- Link between the shoulder and elbow joints of a 3 kg robot arm. Heights are from its lower seating face.
- Below: a neck 87.6 mm across with a 46 mm bore 4 mm deep, sixteen M3 threads at radius 29 mm (first at 11.25°), and a 3 mm dowel at 0° on that radius, 2.5 mm proud.
- Above: the elbow's 77 mm spigot enters 18 mm, and its shoulder rests at 173 mm. It has twelve M4 threads at 163 mm, the first at 15°.
- An elastic band, 20 mm wide and 1.95 mm thick, must cover the upper screws and lie nearly flush with the 88 mm joints.
- Wires pass through, with a plug lying inside.
- Load: 107 N·m of bending or twist.
- The elbow comes off for service; the lower joint stays.
- 1,000 a year, painted like the joints.

Both ends are round fits on one axis, so the link is turned from thick 6061-T6 tube and fine bored.

The lower end has an inner flange 6 mm thick, with a 3 mm pilot for the neck's bore. Its sixteen screws are driven down through the open tube, which leaves the outside plain. A blind pocket takes the dowel.

The upper bore is 77 mm. Twelve countersunk holes let M4 screws pull the wall onto the spigot. Here the outside steps down to 85 mm over 20 mm, so the band lies over the sunk heads.

Between the ends the bore opens to 81.6 mm, which leaves a 3 mm wall and room for the plug. Strength doesn't set that wall: at 107 N·m the nominal stress across the upper screw holes is about 107,000 / 14,000 = 8 N/mm². The edges of the holes raise it about threefold, to 24 N/mm², where 6061-T6 bears some 95 N/mm² of lasting alternating load. The full diameter of 87.6 mm gives stiffness for little mass.

The model, in FreeCAD:

```python
"""Upper arm tube."""

import math
import FreeCAD as App
import Part
from FreeCAD import Vector

UPPER_ARM = 280
CLEARANCE = {2.5: 2.9, 3: 3.4, 4: 4.5, 5: 5.5, 6: 6.6}
SUNK_HEAD_D = {2.5: 5.6, 4: 9, 5: 11.2}
SLIP = 0.03
LEAD_IN = 0.4
DOWEL_D = 3
DOWEL_POCKET = 3
NECK_STEP = 0.2
NECK_WALL = 4
PILOT_LENGTH = 3
PILOT_WALL = 2


class JointSize:
    """One size of joint. z runs along its axis from the output seam to the cap, and the neck points along +x."""

    def __init__(self, d, neck, pilot_d, output_r, output_screws, spigot_wall):
        self.neck = neck
        self.pilot_d = pilot_d
        self.output_r = output_r
        self.output_screws = output_screws
        self.spigot_wall = spigot_wall
        self.r = d / 2
        self.neck_r = self.r - NECK_STEP
        self.output_angle = 180 / self.output_screws


LARGE = JointSize(d=88, neck=55, pilot_d=46, output_r=29, output_screws=16, spigot_wall=7)
ELBOW_NECK = 52
BAND = 20
UPPER_TUBE = UPPER_ARM - LARGE.neck - ELBOW_NECK
UPPER_BORE = 77
BAND_SEAT_D = 85
TUBE_FLANGE = 6
BAND_SCREWS = 12
BAND_SCREW_SETBACK = 10
BAND_HEAD_DROP = 0.3
UPPER_WALL = 3
RELIEF_START = 14
UP = Vector(0, 0, 1)


def polar(r, angle, z=0):
    return Vector(r * math.cos(math.radians(angle)), r * math.sin(math.radians(angle)), z)


def pattern(r, count, start=0, z=0):
    """Points evenly spaced on a bolt circle."""
    return [polar(r, start + 360 / count * k, z) for k in range(count)]


def broken(corners):
    """An outline's points; a corner with a third number is chamfered by that much."""
    points = []
    for k, (u, v, *chamfer_size) in enumerate(corners):
        if not chamfer_size:
            points.append((u, v))
            continue
        for other in (corners[k - 1], corners[(k + 1) % len(corners)]):
            share = chamfer_size[0] / math.dist((u, v), other[:2])
            points.append((u + (other[0] - u) * share, v + (other[1] - v) * share))
    return points


def half_section(corners):
    """The face of a turned shape, from (radius, z) corners."""
    points = [Vector(u, 0, v) for u, v in broken(corners)]
    return Part.Face(Part.makePolygon(points + points[:1]))


def drill(d, depth, point, outward):
    return Part.makeCylinder(d / 2, depth, point, -outward)


def countersink_d(thread, drop):
    return SUNK_HEAD_D[thread] + 2 * drop


def sunk_hole(thread, drop, depth, point, outward):
    """A clearance hole whose countersink takes the head to drop below the face."""
    r = countersink_d(thread, drop) / 2 + LEAD_IN
    sink = Part.makeCone(r, 0, r, point + outward * LEAD_IN, -outward)
    return drill(CLEARANCE[thread], depth, point, outward).fuse(sink)


def output_holes(s, z=0):
    return pattern(s.output_r, s.output_screws, s.output_angle, z)


def mouth(s):
    return s.pilot_d - 2 * PILOT_WALL


def band_screws(r, z):
    """Each screw's place on the band seat, and its outward direction."""
    angles = [360 / BAND_SCREWS * (k + 0.5) for k in range(BAND_SCREWS)]
    return [(polar(r, angle, z), polar(1, angle)) for angle in angles]


def upper_arm_outline():
    """Outside and bore of a turned piece, both listed with z rising."""
    pilot, band_z = (LARGE.pilot_d - SLIP) / 2, UPPER_TUBE - BAND
    outside = [(pilot, -PILOT_LENGTH, LEAD_IN), (pilot, 0), (LARGE.neck_r, 0, LEAD_IN), (LARGE.neck_r, band_z, LEAD_IN), (BAND_SEAT_D / 2, band_z), (BAND_SEAT_D / 2, UPPER_TUBE, LEAD_IN)]
    bore = [(mouth(LARGE) / 2, -PILOT_LENGTH, LEAD_IN), (mouth(LARGE) / 2, TUBE_FLANGE, LEAD_IN), (UPPER_BORE / 2, TUBE_FLANGE), (UPPER_BORE / 2, UPPER_TUBE, LEAD_IN)]
    return outside, bore


def turned(outline):
    outside, bore = outline
    return half_section(outside + bore[::-1]).revolve(Vector(0, 0, 0), UP, 360)


def relief(d, wall, top):
    """The stretch of a link tube that is bored out: its diameter, and where it begins and ends."""
    return d - 2 * wall, RELIEF_START, top - NECK_WALL


UPPER_RELIEF = relief(2 * LARGE.neck_r, UPPER_WALL, UPPER_TUBE - BAND)

part = turned(upper_arm_outline())
relief_d, relief_z0, relief_z1 = UPPER_RELIEF
part = part.cut(Part.makeCylinder(relief_d / 2, relief_z1 - relief_z0, Vector(0, 0, relief_z0)))

holes = [drill(CLEARANCE[3], TUBE_FLANGE, point, UP) for point in output_holes(LARGE, TUBE_FLANGE)]
holes.append(drill(DOWEL_D, DOWEL_POCKET, Vector(LARGE.output_r, 0, 0), -UP))
for point, outward in band_screws(BAND_SEAT_D / 2, UPPER_TUBE - BAND_SCREW_SETBACK):
    holes.append(sunk_hole(4, BAND_HEAD_DROP, LARGE.spigot_wall, point, outward))

result = part.cut(holes)
Part.show(result)
```
